- Two of these plates, 40 mm apart, form the sides of a subsea gripper; 24 a year. They carry the fingers' pivots and hold a rope for a blade to cut.
- Datum: the gripper's axis, at the back face of its base block.
- Base block: 20 mm long, 56 wide, 40 thick, with M5 threads 10 mm ahead and 20 mm to each side.
- Finger pivots: pins tapped M5, 40 mm ahead and 24 mm to each side. More such pins can tie the plates where needed.
- Blade: it swings about one pivot, 0.2 mm inside one plate. Its edge sweeps outward, 23 to 38 mm from the pivot.
- Rope: up to 6.35 mm, cut with up to 1,250 N.
- The M5 screws are 12 mm long; pins are threaded 9 mm deep.
- Seawater and knocks.

Both plates are one drawing, mounted the same way round, so the hook appears twice and only one does the cutting.

The hook lies outboard of the pivot, where the blade's edge passes. Its floor is about 8 mm wide with 3.2 mm corners, which suits a 6.35 mm rope. The lip rises some 4 mm, more than half the rope's thickness, so the rope can't roll out.

Cutting pulls on the neck, about 37 mm wide. With 1,250 N acting 23 mm off its centre, 5 mm of aluminium sees about 32 MPa. Two extra pins near the hook tie the plates there, so the blade can't push them apart and lose its 0.2 mm gap.

With 5 mm of plate, the M5 x 12 screws enter the pins by 7 mm. The outline is cut by laser, the six screw holes are drilled to 5.3 mm, and the plate is tumbled and hard anodised. A 28 x 9 mm slot crosses the middle.

The model, in build123d:

```python
"""Claw plate. Its hook holds a rope of up to 6.35 mm for the cutter.

x runs ahead from the base block's back face, y across from the gripper's axis; z = 0 is the plate's own lower face, not the axis.
"""

import math
from build123d import *

Z = Vector(0, 0, 1)
FOOT = (Align.CENTER, Align.CENTER, Align.MIN)
SIDES = (1, -1)  # of the gripper's axis
DRILL_POINT = 140
JAW_PLATE_T = 5
JAW_BOLTS = [(10, -20), (10, 20)]
HOOK_PINS = [(40, -54), (56, -59)]
FINGER_X = 40
FINGER_Y = 24
HOOK_LIP = -46
JAW_PLATE = [(0, 29, 3), (0, -29, 3), (36, -64, 8), (60, -72, 10), (74, -56, 10), (73, HOOK_LIP, 2), (67, HOOK_LIP, 1), (66, -50, 3.2), (58, -49, 3.2), (56, -10, 20), (50, 35, 10), (28, 35, 10)]


def outline(points):
    """A closed sketch through corners (u, v), or (u, v, radius) where one is rounded."""
    with BuildSketch() as sketch:
        Polygon(*[p[:2] for p in points], align=None)
        for u, v, radius in (p for p in points if len(p) == 3):
            fillet(sketch.vertices().sort_by_distance((u, v, 0))[0], radius)
    return sketch.sketch


def boss(spots, way, d, length, mode=Mode.ADD):
    with Locations(*[Plane(spot, z_dir=way) for spot in spots]):
        Cylinder(d / 2, length, align=FOOT, mode=mode)


def drill(spots, way, d, depth, point=False):
    boss(spots, way, d, depth, Mode.SUBTRACT)
    if point:
        with Locations(*[Plane(Vector(spot) + way * depth, z_dir=way) for spot in spots]):
            Cone(d / 2, 0, d / 2 / math.tan(math.radians(DRILL_POINT / 2)), align=FOOT, mode=Mode.SUBTRACT)


CLAW_PINS = [(FINGER_X, s * FINGER_Y) for s in SIDES] + HOOK_PINS

with BuildPart() as plate:
    with BuildSketch():
        add(outline(JAW_PLATE))
        with Locations((26, 0)):
            SlotOverall(28, 9, rotation=90, mode=Mode.SUBTRACT)
    extrude(amount=JAW_PLATE_T)
    drill(JAW_BOLTS + CLAW_PINS, Z, 5.3, JAW_PLATE_T)

result = plate.part
```
